While the door of a starter drawer is open, this lever must keep the switch handle from being pushed to ON; the shut door presses it clear. Take the datum at its pivot, with x negative toward ON and z toward the door. At OFF a finger of the handle fills x = -72.5 to -57.5 and z = -5 to 5; it moves 20 mm to ON, and up to 4.5 mm the other way for reset. The shut door's inner face is at z = 17.5. The lever lies against a sheet ear on two fixed studs, 7 mm in diameter with 11 mm heads, at the datum and at (-38, -14); 3.3 mm is free under the heads. With the lever raised, a spring hooks on at (-63, -35) and pulls it toward negative x with 11 to 13 N. A blocked user may push with 100 N. Dry indoor cabinet; 2,000 a year.

If the push had leverage about the pivot, a strong hand could force the lever down. I therefore put the tooth level with the pivot. Its face is at x = -75, 2.5 mm ahead of the finger, and it stands 6.5 mm up in the finger's way, so the push pulls almost straight on the pivot stud.

Behind the tooth a recess leaves the finger free to move back for reset. The body under it is still 11 mm deep, and 100 N stresses it to only about 22 MPa.

A horn at x = -46, rounded to a 4 mm radius, meets the door. The shut door turns the lever down 7°, which puts the tooth about 2.6 mm under the finger. The second stud runs in a slot that allows 9° and keeps the long lever from swinging sideways.

The lever is flat 3 mm S235 steel, laser cut, tumbled and zinc plated, with no bends.

The part in CadQuery (millimetres):

```python
"""Handle pawl. With the door open its tooth rises before the handle's finger, level with the pivot, and blocks ON; the door presses its horn."""

from math import atan2, cos, degrees, radians, sin
import cadquery as cq

T = 1.5
LOCK_T = 3
PLAY = 0.3
PAN_Z = 50
WALL_H = 177
RAIL_Z = PAN_Z + WALL_H
DOOR_H = 13
DOOR_AT = cq.Vector(0, -11, RAIL_Z + DOOR_H)  # square on the frame, as the cabinet's hinges hold it
PLATFORM_Y = 29
PLATFORM_L = 115
PLATFORM_H = 80
BREAKER = (152, 105, 86)
BREAKER_AT = cq.Vector(-19, PLATFORM_Y + PLATFORM_L / 2, PAN_Z + PLATFORM_H)
BREAKER_TOP = BREAKER_AT.z + BREAKER[2]
HANDLE_AT = cq.Vector(-19, 100, BREAKER_TOP)  # at OFF
TRAY = (84, 82)
FINGER_H = 10
GUIDE_PLAY = 0.6
GUIDE_AT, GUIDE_INNER = cq.Vector(BREAKER_AT.x, HANDLE_AT.y, BREAKER_TOP), (TRAY[1] + GUIDE_PLAY) / 2
PIVOT_SHOULDER = (7, LOCK_T + PLAY)
EAR_Y = GUIDE_AT.y + GUIDE_INNER + T
PAWL_AT = cq.Vector(46, EAR_Y + PLAY / 2, BREAKER_TOP + FINGER_H / 2)
PAWL_KEEPER = cq.Vector(-38, -14)
PAWL_DROP, PAWL_SWING, PAWL_TOOTH, PAWL_EYE = 7, 9, -75, (-63, -35)  # the pawl is given as it blocks the finger; the shut door turns it down by PAWL_DROP
HORN_X, HORN_R = -46, 4
HORN_Z = (DOOR_AT.z - T - HORN_R - PAWL_AT.z - HORN_X * sin(radians(PAWL_DROP))) / cos(radians(PAWL_DROP))
PAWL = [(7, -7), (7, 7), (-42, 0), (-42, HORN_Z), (-50, HORN_Z), (-50, -FINGER_H / 2), (PAWL_TOOTH, -FINGER_H / 2), (PAWL_TOOTH, 1.5), (-87, 1.5),
        (-87, -15), (-67, -17), (-67, -35), (-59, -35), (-50, -23), (-32, -23)]
EYE_R, EYE_HOLE_D = 4, 3


def lock_lever(outline, eye):
    """A flat lever with a pivot hole and an eye for the spring."""
    return (
        cq.Workplane("XZ")
        .polyline(outline).close()
        .extrude(-LOCK_T)
        .moveTo(*eye).circle(EYE_R)
        .extrude(-LOCK_T)
        .moveTo(*eye).circle(EYE_HOLE_D / 2)
        .moveTo(0, 0).circle((PIVOT_SHOULDER[0] + PLAY) / 2)
        .cutBlind(-LOCK_T)
    )


horn = cq.Workplane("XZ").moveTo(HORN_X, HORN_Z).circle(HORN_R).extrude(-LOCK_T)

# the keeper's slot, centred half a swing from its end
turn = radians(-PAWL_SWING / 2)
slot_at = cq.Vector(
    PAWL_KEEPER.x * cos(turn) - PAWL_KEEPER.y * sin(turn),
    PAWL_KEEPER.x * sin(turn) + PAWL_KEEPER.y * cos(turn),
)
reach = PAWL_KEEPER - slot_at
slot_w = PIVOT_SHOULDER[0] + 2 * PLAY
slot = (
    cq.Workplane("XZ")
    .moveTo(slot_at.x, slot_at.y)
    .slot2D(2 * reach.Length + slot_w, slot_w, degrees(atan2(reach.y, reach.x)))
    .extrude(-LOCK_T)
)

result = lock_lever(PAWL, PAWL_EYE).union(horn).cut(slot)
```
